- Lower pivot of a powered door on a delivery robot's bay; the door swings 105 degrees on it.
- Datum: top of the bay's floor plate, on the hinge axis.
- Floor plate: 3 mm, hole 6.6 mm. Below it waits either an M6 nut, 5.2 mm high, or another stud tapped M6, 8.5 mm deep.
- Door: a flanged plastic bush, 6 mm bore, 4 mm long over all. The flange, 12 mm across, has its underside 29 mm above the datum.
- In one of the two places a plastic trim ring surrounds the stud for the first 3 mm, with a 13 mm hole.
- Load: 80 N sideways at the bush and 10 N of door weight.
- Spilt drinks and cleaning agents.
- 4,000 a year.

Drinks get spilt here and a plastic bush runs on the stud, so I use 303 stainless steel: it turns easily and needs no plating on the running surface.

The stud is made from 10 mm hexagon bar. Its corners measure 11.5 mm and pass the 13 mm hole, and a spanner fits above the trim ring. The hexagon's top carries the bush's flange. Above it the journal is 5.95 mm thick, for 0.05 mm of play, and 5 mm long, so it stands 1 mm out of the bush.

The M6 thread is 10 mm long. After the plate 7 mm remain, enough for a full nut, and short of the bottom of the 8.5 mm thread. The same piece thus serves both places.

80 N acting 31 mm above the plate gives 2.5 N m. Over the hexagon's half width of 5 mm that is 500 N, which the tightened thread holds without the stud rocking.

The part in CadQuery (millimetres):

```python
"""Foot stud."""

import math
import cadquery as cq

PITCH = {3: 0.5, 4: 0.7, 5: 0.8, 6: 1, 8: 1.25, 12: 1, 16: 1}  # M12 and M16 are fine threads
STUD_AF = 10
JOURNAL_D = 5.95
JOURNAL_L = 5
FOOT_STUD_L = 29
STUD_THREAD = 10
STUD_M = 6

hexagon = (
    cq.Workplane("XY")
    .polygon(6, STUD_AF / math.cos(math.radians(30)))
    .extrude(FOOT_STUD_L)
)

stud = (
    cq.Workplane("XY")
    .circle(STUD_M / 2)
    .extrude(-STUD_THREAD)
    .faces("<Z")
    .edges()
    .chamfer(0.6 * PITCH[STUD_M])
)

journal = (
    cq.Workplane("XY", origin=(0, 0, FOOT_STUD_L))
    .circle(JOURNAL_D / 2)
    .extrude(JOURNAL_L)
    .faces(">Z")
    .edges()
    .chamfer(0.5)
)

result = hexagon.union(stud).union(journal)
```
